- Upper half of an automatic coupling on a towing vehicle's tail: it backs up the tip of the tow pin, above the trolley's towbar.
- Heights are from the floor, distances from the tail's outer face.
- Pin: 30 mm, vertical, 110 mm behind the tail; it rises until its top is at 214 mm.
- The towbar lies on a flange at 164 mm. It is 25 mm thick and needs 5 mm to spare.
- The tail is flat up to 246 mm and has four M8 threads, 17.5 mm either side of the middle, at 216 and 234 mm.
- Load: 400 N pull to the rear, or 400 N upward when someone levers the bar.
- Rental use, indoors. Make 200 a year.

Levering the bar is the hard case. 400 N upward at the arm's outer end, 147 mm from the middle of the upright, gives 59 N m. At the lower screws, 82 mm of the 100 mm width is left; in 6 mm sheet that is 59,000 / 492 = 120 MPa. In 3 mm it would be four times as much, past the 235 MPa of S235.

One bend makes the whole piece: an upright on the tail and an arm 150 mm long. It is laser-cut and folded with a 7.5 mm inside radius, then powder coated. There is no weld in the loaded corner.

The arm's underside is at 194.5 mm, which gives the towbar a gap of 30.5 mm. The 33 mm hole leaves 1.5 mm round the pin, so it enters without exact alignment, and 13.5 mm of it stands out above. Four 9 mm holes take the M8 screws. The lower two are drilled after folding: their edges lie 3.5 mm from the bend, where folding 6 mm sheet could pull them oval. The arm's outer corners are rounded by 3 mm.

CAD program (FreeCAD, mm):

```python
"""Hitch bracket. x points forward and z up from the floor; the tail's outer face lies at x = -637."""

import math

import FreeCAD as App
import Part
from FreeCAD import Vector

TAIL_X = -637
HITCH_W = 100
HITCH_T = 6
HITCH_R = 7.5
HITCH_END = -787
HITCH_TOP = 245
TOWBAR_GAP = 30.5
EYE_D = 33
HITCH_SCREWS = [(s * 17.5, z) for z in (234, 216) for s in (-1, 1)]
REAR_PIN_X = -747
REAR_FRAME_Z = 151
FLANGE_H = 13
CLEAR = {3: 3.4, 4: 4.5, 5: 5.5, 6: 6.6, 8: 9, 10: 11}
UP = Vector(0, 0, 1)
BACK = Vector(-1, 0, 0)

HITCH_SCREW_AT = [Vector(TAIL_X - HITCH_T, y, z) for y, z in HITCH_SCREWS]


def drill(body, places, d, way=UP, depth=25):
    """Plain holes that run down from the places."""
    return body.cut([Part.makeCylinder(d / 2, depth, p, -way) for p in places])


def bent(x0, x1, z0, z1, t, r, y):
    """The section of a bent sheet: the path runs along one face, and the metal lies to its left."""
    cx, cz = x1 - t - r, z0 + t + r
    k = math.sqrt(0.5)

    def line(a, b):
        return Part.LineSegment(Vector(a[0], y, a[1]), Vector(b[0], y, b[1])).toShape()

    def bend(radius):
        return Part.Arc(
            Vector(cx, y, cz - radius),
            Vector(cx + k * radius, y, cz - k * radius),
            Vector(cx + radius, y, cz),
        ).toShape()

    return Part.Face(Part.Wire([
        line((x0, z0), (cx, z0)),
        bend(r + t),
        line((x1, cz), (x1, z1)),
        line((x1, z1), (x1 - t, z1)),
        line((x1 - t, z1), (x1 - t, cz)),
        bend(r),
        line((cx, z0 + t), (x0, z0 + t)),
        line((x0, z0 + t), (x0, z0)),
    ]))


under = REAR_FRAME_Z + FLANGE_H + TOWBAR_GAP
section = bent(HITCH_END, TAIL_X, under, HITCH_TOP, HITCH_T, HITCH_R, -HITCH_W / 2)
bracket = section.extrude(Vector(0, HITCH_W, 0))
corners = [
    e for e in bracket.Edges
    if abs(e.CenterOfMass.x - HITCH_END) < 0.01 and abs(abs(e.CenterOfMass.y) - HITCH_W / 2) < 0.01
]
bracket = bracket.makeFillet(3, corners)
bracket = drill(bracket, [Vector(REAR_PIN_X, 0, under + HITCH_T)], EYE_D)
bracket = drill(bracket, HITCH_SCREW_AT, CLEAR[8], BACK)

result = bracket
Part.show(result)
```
